Inside a mower's sealed tub, a screw raises and lowers the blade motor's carriage. Design the part that holds the mechanism's upper end.

Datum: x and y from the blade spindle, z above ground, in mm.
- Two 8 mm guide rods at (±30, 44) end at z 175.
- Lead screw at (0, 53.5): 6 mm journal above a shoulder at z 167.8. Its gear lies at z 174 to 180.
- Gearmotor, 25 mm across, hanging at (0, 80.5) with its face at z 168: 7 mm pilot, two M3 screws 8.5 to each side in x.
- The carriage's flat top must stop at z 163. It pushes up with 160 N at most. Driven down onto its lower stop, it makes the screw's shoulder push up on this part with as much.
- A magnet post, 9 mm thick, rises at (−50, 30) to z 173. Its sensor board sits at z 178, with screws at (−45.5, 18) and (−45.5, 42).
- Tub bosses at (−48, 72) and (46, 78), tops at z 103, for 3.9 mm screws.
- The tub's wall runs from y 96 at x −12 to y 101 at x 58. At x −56 a rib 1.5 mm thick stands out from it to y 86.5, past this part's full height.

Rods, screw and motor must keep their distances, so one moulding carries them all: a 3 mm plate at z 168 to 171 with a skirt 2.2 mm thick round its edge. The plate's corner lies at (−62, 84), so that its edge passes the tub's rib with nearly 0.9 mm to spare. With the corner at (−62, 85) only 0.02 mm would be left, and mouldings vary by more than that.

Two hollow posts reach 68 mm down to the tub's bosses. The screw heads sit near the posts' feet, so 13 mm screws do, and a long driver reaches them from above. They share the 160 N, about 80 N each; since it acts some 31 mm inboard of them, the rods' ends also keep the frame from tipping.

The rods' ends enter blind sockets with 0.4 mm of play at the mouth and 0.1 near the end, so the frame goes on easily and still holds them in place. The sockets' lower faces end at z 163 and are the carriage's upper stop, so the push arrives at the rods and not in the middle of the plate. At the lower stop it does arrive there, through the screw's shoulder: 160 N midway between posts 94 mm apart make 160 × 94 / 4 = 3.8 N·m. Plate and skirt have about 320 mm⁴ across the holes, and the skirt's lower edge, 5.1 mm from the neutral axis, sees some 60 MPa. Moist PA6-GF30 bears about 100, so the plate holds, though it bends up by some 1.5 mm.

The screw's journal runs in a 6.2 mm hole, and an 11 mm hole lets the magnet post through to its sensor.

PA6-GF30 suits the running journal and the screw loads. Everything draws vertically.

The part in FreeCAD (millimetres):

```python
"""Lift frame. Here x is the brief's x plus 300 (CUT_X, the blade spindle); y and z are the brief's."""

import math
import FreeCAD as App
import Part
from FreeCAD import Vector

CUT_X = 300
LIFT = 15
WALL = 3
RIB = 1.8
DRAFT, FINE = 1.5, 0.6  # degrees on walls, and on ribs and bosses


def slope(degrees):
    return math.tan(math.radians(degrees))


def outline(corners, inset, z):
    """A counter-clockwise polygon of corners (x, y, radius) at height z, drawn in by inset."""
    points = [Vector(x, y, z) for x, y, _ in corners]
    turns = []
    for k, here in enumerate(points):
        come = (here - points[k - 1]).normalize()
        go = (points[(k + 1) % len(points)] - here).normalize()
        inward = Vector(-come.y - go.y, come.x + go.x, 0) * (1 / (1 + come.dot(go)))
        tip, bend = here + inward * inset, math.atan2(come.cross(go).z, come.dot(go))
        r = corners[k][2] - inset * math.copysign(1, bend)
        back = r * math.tan(abs(bend) / 2)
        middle = tip + (go - come).normalize() * (r / math.cos(bend / 2) - r)
        turns.append([tip - come * back, middle, tip + go * back])
    edges = []
    for turn, following in zip(turns, turns[1:] + turns[:1]):
        edges.append(Part.Arc(*turn).toShape())
        edges.append(Part.LineSegment(turn[-1], following[0]).toShape())
    return Part.Wire(edges)


def drafted(corners, wide, narrow, inset=0, draft=DRAFT):
    """An outline extruded with draft, from the height where it is widest."""
    levels = [(wide, inset), (narrow, inset + abs(narrow - wide) * slope(draft))]
    return Part.makeLoft([outline(corners, i, h) for h, i in sorted(levels)], True, True)


def turned(profile, at):
    """A profile (radius, height) revolved about the vertical through at."""
    points = [Vector(r, 0, h) for r, h in profile]
    face = Part.Face(Part.makePolygon(points + points[:1]))
    solid = face.revolve(Vector(0, 0, 0), Vector(0, 0, 1), 360)
    return solid.translated(Vector(at[0], at[1], 0))


def rod(d, h0, h1, at, draft):
    """A round of diameter d at h0, which grows toward h1 by the draft."""
    return turned([(0, h0), (d / 2, h0), (d / 2 + abs(h1 - h0) * slope(draft), h1), (0, h1)], at)


BIG, SMALL = (8, 3.2, 4.4, 9.5), (6.2, 2.4, 3.3, 7.5)
HALL_PITCH, HALL_SENSOR = 24, 4.5  # a Hall board's screws, and its sensor from the line between them


def bosses(spots, tip, root, size=BIG):
    return [rod(size[0], tip, root, at, FINE) for at in spots]


def pilots(spots, mouth, floor, size=BIG, draft=FINE):
    """Blind pilot holes with a lead-in."""
    r, way = size[1] / 2, math.copysign(1, floor - mouth)
    profile = [(0, mouth - way * 0.2), (r + 0.6, mouth - way * 0.2), (r, mouth + way * 0.4), (r - abs(floor - mouth) * slope(draft), floor), (0, floor)]
    return [turned(profile, at) for at in spots]


def holes(spots, d, h0, h1):
    return [Part.makeCylinder(d / 2, h1 - h0, Vector(x, y, h0)) for x, y in spots]


def wells(spots, foot, mouth, size=BIG):
    """Hollow posts that carry a screw's head near their foot: their outsides, and their bores."""
    way = math.copysign(1, mouth - foot)
    head, r = foot + way * WALL, size[3] / 2
    bore = [(0, foot - way), (size[2] / 2, foot - way), (size[2] / 2, head), (r, head), (r + abs(mouth + way - head) * slope(FINE), mouth + way), (0, mouth + way)]
    return [rod(size[3] + 2 * RIB + 0.4, foot, mouth, at, FINE) for at in spots], [turned(bore, at) for at in spots]


def hall_screws(place):
    """Where the two screws of a Hall board stand."""
    return [place.multVec(Vector(s * HALL_PITCH / 2, 0, 0)) for s in (1, -1)]


FLOOR_Z = 82
FLOOR_TOP = FLOOR_Z + WALL
RODS = [(CUT_X - 30, 44), (CUT_X + 30, 44)]
ROD_D = 8
ROD_L = 90
LEAD_AT = (CUT_X, 53.5)
FRAME_LEGS, FRAME_FOOT = [(252, 72), (346, 78)], 103
CUP_TOP = 148
LIFT_MAGNET = (-50, 30)
FRAME_Z, FRAME_SOCKET = 168, CUP_TOP + LIFT
MODULE = 1
GEAR_TEETH = 36
PINION_TEETH = 18
JOURNAL_D = 6
LIFT_MOTOR_AT = (LEAD_AT[0], LEAD_AT[1] + MODULE * (GEAR_TEETH + PINION_TEETH) / 2)
LIFT_BOLTS = [(8.5, 0), (-8.5, 0)]
LIFT_HALL = App.Placement(Vector(CUT_X + LIFT_MAGNET[0] + HALL_SENSOR, LIFT_MAGNET[1], FRAME_Z + WALL + 7), App.Rotation(Vector(0, 0, 1), -90))

plan = [(238, 12, 5), (263, 12, 5), (275, 33, 5), (358, 33, 5), (358, 96.5, 8), (288, 95.6, 20), (238, 84, 8)]  # the last corner keeps clear of the rib on the tub's wall
top, hall = FRAME_Z + WALL, [(at.x, at.y) for at in hall_screws(LIFT_HALL)]
outsides, bores = wells(FRAME_LEGS, FRAME_FOOT, top)

frame = drafted(plan, top, FRAME_SOCKET + 1).cut(drafted(plan, FRAME_SOCKET, FRAME_Z, 2.2, 1))
sockets = [rod(ROD_D + 5, z, FRAME_Z + 1, at, FINE) for at in RODS for z in (FRAME_SOCKET, FLOOR_TOP + ROD_L + 2.2)]
frame = frame.multiFuse(outsides + sockets + bosses(hall, top + 7, top - 1, SMALL)).removeSplitter()

cuts = bores + pilots(RODS, FRAME_SOCKET, FLOOR_TOP + ROD_L + 0.1, (0, ROD_D + 0.38))
cuts += pilots(hall, top + 7, top - 1.5, SMALL)
cuts += holes([LEAD_AT], JOURNAL_D + 0.2, FRAME_Z - 1, top + 1)
cuts += holes([(CUT_X + LIFT_MAGNET[0], LIFT_MAGNET[1])], 11, FRAME_Z - 1, top + 1)
cuts += holes([LIFT_MOTOR_AT], 7.2, FRAME_Z - 1, top + 1)
cuts += holes([(LIFT_MOTOR_AT[0] + x, LIFT_MOTOR_AT[1]) for x, _ in LIFT_BOLTS], 3.4, FRAME_Z - 1, top + 1)

result = frame.cut(cuts).removeSplitter()
Part.show(result)
```
